The bent neck of a robot's welding torch has a live conductor in an insulating sleeve 15.9 mm across, and needs an outer tube that carries the mechanical load. From the neck's root the centre line runs straight for 65 mm, bends through 40° on an 80 mm radius, and runs straight again. An insulating collar holds the tube from 18 to 42 mm and has room for at most 20.1 mm; the clamped shank round the collar ends at 34 mm. At the far end the tube enters a 3 mm deep socket, 20.2 mm across, whose mouth is 73 mm past the bend. In a collision the nozzle may be pushed with 250 N, some 240 mm from the shank. Heat and spatter are constant. 1,500 a year.

Strength where the tube leaves the shank decides the wall: 250 N × 0.24 m = 60 N m. A 20 mm tube with a 2 mm wall has a section modulus of 464 mm³, so it sees 129 MPa. With a 1 mm wall it would see 222 MPa, above the roughly 205 MPa at which annealed 304 yields.

I choose 304 stainless because it stands heat and doesn't rust, and polish it so that spatter comes off easily. The 16 mm bore slides over the sleeve with 0.1 mm of play.

The tube is bent together with the conductor and sleeve inside it, since a finished bend couldn't be threaded over them. The 80 mm radius is four diameters.

It starts 18 mm from the root, which gives 16 mm of bonded length within the shank. It ends 75.8 mm past the bend, 2.8 mm inside the socket and just short of its floor.

The part in FreeCAD (millimetres):

```python
"""Neck jacket."""

import math

import FreeCAD as App
import Part
from FreeCAD import Vector

NECK_ANGLE = 40
NECK_RADIUS = 80
NECK_STRAIGHTS = (65, 92)
NECK_THREAD = 12
JACKET = (20, 2, 18, NECK_THREAD + 4.2)
d, wall, start, short = JACKET  # how far from the neck's root it starts, and how far it ends short of the conductor


def disc(radius):
    circle = Part.Circle(Vector(0, 0, start), Vector(0, 0, 1), radius)
    return Part.Face(Part.Wire(circle.toShape()))


ring = disc(d / 2).cut(disc(d / 2 - wall)).Faces[0]
rise = Vector(0, 0, NECK_STRAIGHTS[0] - start)
straight = ring.extrude(rise)

# The neck bends towards -x
centre = Vector(-NECK_RADIUS, 0, NECK_STRAIGHTS[0])
axis = Vector(0, -1, 0)
bend_start = ring.translated(rise)
bend = bend_start.revolve(centre, axis, NECK_ANGLE)

angle = math.radians(NECK_ANGLE)
direction = Vector(-math.sin(angle), 0, math.cos(angle))
bend_end = bend_start.rotated(centre, axis, NECK_ANGLE)
end = bend_end.extrude(direction * (NECK_STRAIGHTS[1] - short))

neck = straight.multiFuse([bend, end]).removeSplitter()

result = neck
Part.show(result)
```
